- Lowest structure of a patrol robot; it joins four wheel units, the battery floor and two bumpers.
- Datum: ground below the middle; x across, y along, z up, in mm.
- Wheel units bolt on at x ±150, with axles at y ±175, z 125: 56 spigot, six M6 on an 88 circle, four M5 on a 70 circle.
- Each may bring 417 N upward, 74 outside that face, and 292 N sideways at the ground.
- Battery floor rests at z 188: M5 at x ±165, y ±75 and ±225.
- Bumpers at y ±322, z 146: M6 at x ±116, and six M4 at 27 pitch about the middle.
- An angle inside each corner ties flank to end. It is held by the bumper's M6 and by an M6 tow eye through the flank at y ±303, z 146.
- Two more M6 tow eyes hang from the rear slope at x ±97, y 310, z 106.
- The bumpers' safety edges plug into M12 sockets in the ends, at z 144: x 90 at y 322, and x -90 at y -322.
- The shell's hem hangs at z 160, its inside at y ±326; rain runs off it.
- Two 60 mm fans draw air in at y 0, z 128. Air and water must leave below.
- A filter hood covers each fan's inlet from outside: M4 at y ±42, z 128.
- A loudspeaker lies on the floor at x 0, y -235 and sounds downward: four 3.5 mm tapping screws on a 48 mm square.
- Ground clearance at least 60.
- Rain, spray, grit. 60 a year.

The wheel load sets the flanks. 417 · 0.074 + 292 · 0.125 = 67 N m on six screws on an 88 mm circle pulls the worst one with 67 / (3 · 0.044) = 510 N, which 3 mm sheet under an M6 head takes.

I cut and bend the tub from one 5052-H32 blank, since this alloy bends at a 3 mm inside radius. The floor lies at 70 mm. The flanks end in outward flanges that carry the battery floor's screws. The ends slope up at 45 degrees from y 274 and rise to z 168, 8 mm above the hem, so that drips fall outside.

Twenty slots of 60 x 4 mm in the floor let out air and water. Slots in the flanks feed the fans. Edges that a hand meets are broken by 0.3 mm with a brush, as the piece is too large to tumble, and then it is powder-coated black.

The part in FreeCAD (millimetres):

```python
"""Tub."""

import math
import FreeCAD as App
import Part
from FreeCAD import Vector


def grid(u, v, centre=(0, 0)):
    """Four points, u and v to each side of a centre."""
    return [(centre[0] + i * u, centre[1] + j * v) for i in (1, -1) for j in (-1, 1)]


def polar(r, degrees):
    return (r * math.cos(math.radians(degrees)), r * math.sin(math.radians(degrees)))


def circle_of(d, count, start=0):
    return [polar(d / 2, start + 360 * k / count) for k in range(count)]


def both_sides(half):
    """Corners or points of one half, completed by their mirror image."""
    return [*half, *[(-c[0], *c[1:]) for c in reversed(half) if c[0]]]


CLEAR = {2.5: 2.9, 3: 3.4, 4: 4.5, 5: 5.5, 6: 6.6}  # clearance holes, ISO 273 medium
CLINCH = {3: (4.2, 6.3, 1.5), 4: (5.4, 7.9, 2), 5: (6.4, 8.7, 2), 6: (8.7, 11, 4)}  # self-clinching nuts: shank, body, height
SHEET = 3
EDGE_BREAK = 0.3  # brushed onto the cut edges of large sheet pieces that a hand meets
TUB_X, TUB_Y, TUB_FLOOR, TUB_TOP, TUB_RAMP, TUB_END_TOP, TUB_LIP = 150, 322, 70, 188, 48, 158, 168  # the ends rise to TUB_LIP behind the body's hem, which drips clear of them
FLANGE_X = 174
FLANGE_Y = 240
FLOOR_END = 309
MIDDLE_BOLTS = grid(165, 75)
END_BOLTS = grid(165, 225)
FRAME_BOLTS = MIDDLE_BOLTS + END_BOLTS
SIGNAL_SOCKET = (12, 16)
FAN_Z, FAN_HOLES, SPEAKER_Y, SPEAKER_HOLES = 128, grid(25, 25), -235, grid(24, 24)
HOOD_SCREW_Y = 42
OUTLETS = [at for y in range(228, 261, 8) for at in grid(80, y)]
EDGE_SOCKET_X, EDGE_SOCKET_Z = 90, 144  # each safety edge is plugged into the tub's end
EYE_Y, BOLT_Z, BUMPER_BOLT_X, BUMPER_SCREW_X = 303, 146, 116, [27 * (k - 2.5) for k in range(6)]
REAR_EYES, REAR_EYE_DROP = both_sides([(97, 0)]), 12  # two more eyes hang from the tub's rear ramp, this far under its knee
AXLE_Y = 175
AXLE_Z = 125
HOUSING_BOLTS = circle_of(88, 6)
GEARBOX_BOLTS = circle_of(70, 4, 45)


def level(z):
    return App.Placement(Vector(0, 0, z), App.Rotation())


def side(x):
    """A plane that looks along +x; its profile has y and z."""
    return App.Placement(Vector(x, 0, 0), App.Rotation(Vector(1, 1, 1), 120))


def front(y):
    """A plane that looks along -y; its profile has x and z."""
    return App.Placement(Vector(0, y, 0), App.Rotation(Vector(1, 0, 0), 90))


def rear_ramp():
    """The outside of the rear ramp, looking into the tub."""
    return App.Placement(Vector(0, TUB_Y - REAR_EYE_DROP, TUB_FLOOR + TUB_RAMP - REAR_EYE_DROP), App.Rotation(Vector(1, 0, 0), 45))


def prism(plane, edges, length):
    """A closed profile, extruded from a plane along its normal."""
    solid = Part.Face(Part.Wire(edges)).extrude(Vector(0, 0, length))
    return solid.transformed(plane.toMatrix())


def figure(plane, corners, length):
    """A prism through corners, each with an optional radius."""
    points = [Vector(c[0], c[1], 0) for c in corners]
    turns = []
    for k, corner in enumerate(corners):
        tip = points[k]
        come = (tip - points[k - 1]).normalize()
        go = (points[(k + 1) % len(points)] - tip).normalize()
        turn = math.atan2(come.cross(go).z, come.dot(go))
        r = corner[2] if len(corner) > 2 else 0
        run = r * math.tan(abs(turn) / 2)
        start, end, middle = tip - come * run, tip + go * run, None
        if r:
            centre = start + Vector(-come.y, come.x, 0) * math.copysign(r, turn)
            middle = centre + (tip - centre).normalize() * r
        turns.append((start, middle, end))
    edges = []
    for k, (start, middle, end) in enumerate(turns):
        if (start - turns[k - 1][2]).Length > 1e-6:
            edges.append(Part.LineSegment(turns[k - 1][2], start).toShape())
        if middle is not None:
            edges.append(Part.Arc(start, middle, end).toShape())
    return prism(plane, edges, length)


def folded(line, t):
    """The section of a sheet, t thick to the left of a line, bent at an inside radius of t."""
    points, near, far = [Vector(p[0], p[1], 0) for p in line], [], []
    for k, point in enumerate(points):
        come = (point - points[k - 1] if k else points[1] - point).normalize()
        go = (points[k + 1] - point).normalize() if k + 1 < len(points) else come
        turn = math.atan2(come.cross(go).z, come.dot(go))
        across = point + (Vector(-come.y, come.x, 0) - come * math.tan(turn / 2)) * t
        bent = abs(turn) > 1e-6
        near.append((point.x, point.y, (2 * t if turn > 0 else t) * bent))
        far.append((across.x, across.y, (t if turn > 0 else 2 * t) * bent))
    return near + far[::-1]


def pad(plane, w, h, length, at):
    """Slots, w long overall and h wide."""
    a, r, slots = (w - h) / 2, h / 2, []
    for x, y in at:
        p1, p2 = Vector(x - a, y - r, 0), Vector(x + a, y - r, 0)
        p3, p4 = Vector(x + a, y + r, 0), Vector(x - a, y + r, 0)
        slots.append(prism(plane, [
            Part.LineSegment(p1, p2).toShape(),
            Part.Arc(p2, Vector(x + a + r, y, 0), p3).toShape(),
            Part.LineSegment(p3, p4).toShape(),
            Part.Arc(p4, Vector(x - a - r, y, 0), p1).toShape(),
        ], length))
    return slots


def discs(plane, d, length, at):
    return [Part.makeCylinder(d / 2, length, Vector(x, y, 0)).transformed(plane.toMatrix()) for x, y in at]


def break_edges(body, t, size):
    """Chamfers the cut edges on both faces of a sheet, t thick."""
    edges = []
    for edge in body.Edges:
        middle = edge.valueAt((edge.FirstParameter + edge.LastParameter) / 2)
        a, b = [face.normalAt(*face.Surface.parameter(middle)) for face in body.ancestorsOfType(edge, Part.Face)]
        if math.degrees(a.getAngle(b)) > 30 and abs(edge.Length - t) > 0.001:
            edges.append(edge)
    return body.makeChamfer(size, edges)


toe, knee = TUB_Y - TUB_RAMP, TUB_FLOOR + TUB_RAMP

# angles tie its corners
trough = folded(both_sides([(-FLANGE_X, TUB_TOP - SHEET), (-TUB_X, TUB_TOP - SHEET), (-TUB_X, TUB_FLOOR)]), SHEET)
tub = figure(front(TUB_Y), trough, 2 * TUB_Y)
flank = [(toe - 8, 60), (toe - 8, TUB_FLOOR + 9), (toe + 6, TUB_FLOOR + 9), (TUB_Y - 2, knee + 1), (TUB_Y - 2, TUB_END_TOP), (FLOOR_END + 5, TUB_END_TOP), (FLOOR_END + 4, 181.5),
         (FLANGE_Y + 4, 181.5), (FLANGE_Y + 4, 178), (FLANGE_Y, 178), (FLANGE_Y, 200)]
tub = tub.common(figure(side(-200), both_sides(flank), 400))

# the ends are narrower at the floor, clear of the bends along the sides
end_x = TUB_X - SHEET - 0.5
ends = figure(side(-end_x), folded(both_sides([(-TUB_Y, TUB_LIP), (-TUB_Y, knee), (-toe, TUB_FLOOR)]), SHEET), 2 * end_x)
relief = both_sides([(toe + 4, TUB_FLOOR + 24), (toe + 24, TUB_FLOOR + 4), (toe + 24, TUB_FLOOR - 10)])
for x in (-TUB_X, TUB_X - 10):
    ends = ends.cut(figure(side(x), relief, 10))
tub = tub.fuse(ends).removeSplitter()

tub = tub.cut(pad(level(TUB_FLOOR), 60, 4, SHEET, OUTLETS))
tub = tub.cut(pad(level(TUB_FLOOR), 34, 4, SHEET, [(0, SPEAKER_Y + 8 * k) for k in range(-2, 3)]))
tub = break_edges(tub.Solids[0], SHEET, EDGE_BREAK)

for y in (-AXLE_Y, AXLE_Y):
    for d, points in ((56.3, [(0, 0)]), (CLEAR[6], HOUSING_BOLTS), (CLEAR[5], GEARBOX_BOLTS)):
        tub = tub.cut(discs(side(-TUB_X), d, 2 * TUB_X, [(y + u, AXLE_Z + v) for u, v in points]))
tub = tub.cut(discs(side(-TUB_X), CLEAR[6], 2 * TUB_X, both_sides([(EYE_Y, BOLT_Z)])))
tub = tub.cut(discs(rear_ramp(), CLEAR[6], SHEET, REAR_EYES))
tub = tub.cut(discs(side(-TUB_X), CLINCH[4][0], 2 * TUB_X, both_sides([(HOOD_SCREW_Y, FAN_Z)])))
tub = tub.cut(discs(side(-TUB_X), 4, 2 * TUB_X, [(u, FAN_Z + v) for u, v in FAN_HOLES]))
tub = tub.cut(pad(side(-TUB_X), 38, 5, 2 * TUB_X, [(0, FAN_Z + 9 * k) for k in range(-2, 3)]))
tub = tub.cut(discs(level(TUB_FLOOR), 4, SHEET, [(u, SPEAKER_Y + v) for u, v in SPEAKER_HOLES]))
tub = tub.cut(discs(level(TUB_TOP - SHEET), CLEAR[5], SHEET, FRAME_BOLTS))
tub = tub.cut(discs(front(TUB_Y), CLEAR[6], 2 * TUB_Y, both_sides([(BUMPER_BOLT_X, BOLT_Z)])))
tub = tub.cut(discs(front(TUB_Y), CLINCH[4][0], 2 * TUB_Y, [(x, BOLT_Z) for x in BUMPER_SCREW_X]))
for way, y in ((1, TUB_Y), (-1, 0)):
    tub = tub.cut(discs(front(y), SIGNAL_SOCKET[0] + 0.2, TUB_Y, [(way * EDGE_SOCKET_X, EDGE_SOCKET_Z)]))

result = tub
Part.show(result)
```
